One plate should carry a vehicle's computer, safety relay and control board, so the set can be wired on the bench and dropped in whole.

Origin is the plate's middle; x runs across. It rests on four rubber mounts, 10 high, with M4 threads at 470 × 80. The computer is centred at x = 140, with M4 screws at 152 × 80. The relay's rail has two M4 screws 50 apart, centred at x = −35. The board has four M3 screws at 120 × 80, centred at x = −145. Four posts for a lid, with M4 studs 8 long, stand at 234 × 96 round x = −102. There is room for 510 × 130.

All this weighs about 1.4 kg. The vehicle crosses 5 mm floor steps, and the plate mustn't touch the deck below. 300 a year.

Everything fixes from above, so the plate needs threads and no nuts. In 4 mm aluminium an M4 thread gets more than five turns, enough for light units. The four mount holes are 4.5, clear for M4.

Stiffness agrees with 4 mm. The plate itself adds 0.6 kg. Under 20 N spread over the 470 span, a plate 112 wide sags about 5 × 20 × 470³ / (384 × 70,000 × 597) = 0.65 mm. The mounts hold it 10 above the deck, but the posts' studs reach 4 below it. That leaves 6, or just over 5 after the sag, so it has room to shake.

The outline is 490 × 112. That leaves 10 mm beyond the mounts at the ends and 8 beyond the lid's posts at the sides. Corners are rounded by 8. It is laser cut flat from 5052, with no bend, and left bare, since it sits inside the covers.

The part in FreeCAD (millimetres):

```python
"""Electronics plate."""

import FreeCAD as App
import Part
from FreeCAD import Vector

PLATE = (490, 112, 4)
MOUNT_GRID = (470, 80)
HOOD_AT = (-102, 14)
HOOD_GRID = (234, 96)
COMPUTER_X = 140
COMPUTER_GRID = (152, 80)
CONTROL_BOARD = (130, 90)
CONTROL_X = -145
BOARD_EDGE = 5
DIN_SCREWS_APART = 50
SAFETY_X = -35
CLEAR = {3: 3.4, 4: 4.5, 5: 5.5, 6: 6.6, 8: 9}  # clearance holes


def grid(dx, dy, centre=(0, 0)):
    """The corners of a rectangle; two points if one side is 0."""
    return list(dict.fromkeys((centre[0] + i * dx / 2, centre[1] + j * dy / 2) for j in (-1, 1) for i in (1, -1)))


HOOD_POSTS = grid(*HOOD_GRID, (HOOD_AT[0], 0))


def board_holes(size, centre=(0, 0)):
    return grid(size[0] - 2 * BOARD_EDGE, size[1] - 2 * BOARD_EDGE, centre)


def holes(d, points):
    return [Part.makeCylinder(d / 2, PLATE[2] + 2, Vector(x, y, -1)) for x, y in points]


plate = Part.makeBox(*PLATE, Vector(-PLATE[0] / 2, -PLATE[1] / 2, 0))
plate = plate.makeFillet(8, [e for e in plate.Edges if e.BoundBox.ZLength > PLATE[2] / 2])
plate = plate.cut(
    holes(CLEAR[4], grid(*MOUNT_GRID))
    + holes(4, [*grid(*COMPUTER_GRID, (COMPUTER_X, 0)), *grid(DIN_SCREWS_APART, 0, (SAFETY_X, 0)), *HOOD_POSTS])
    + holes(3, board_holes(CONTROL_BOARD, (CONTROL_X, 0)))
)

result = plate
Part.show(result)
```
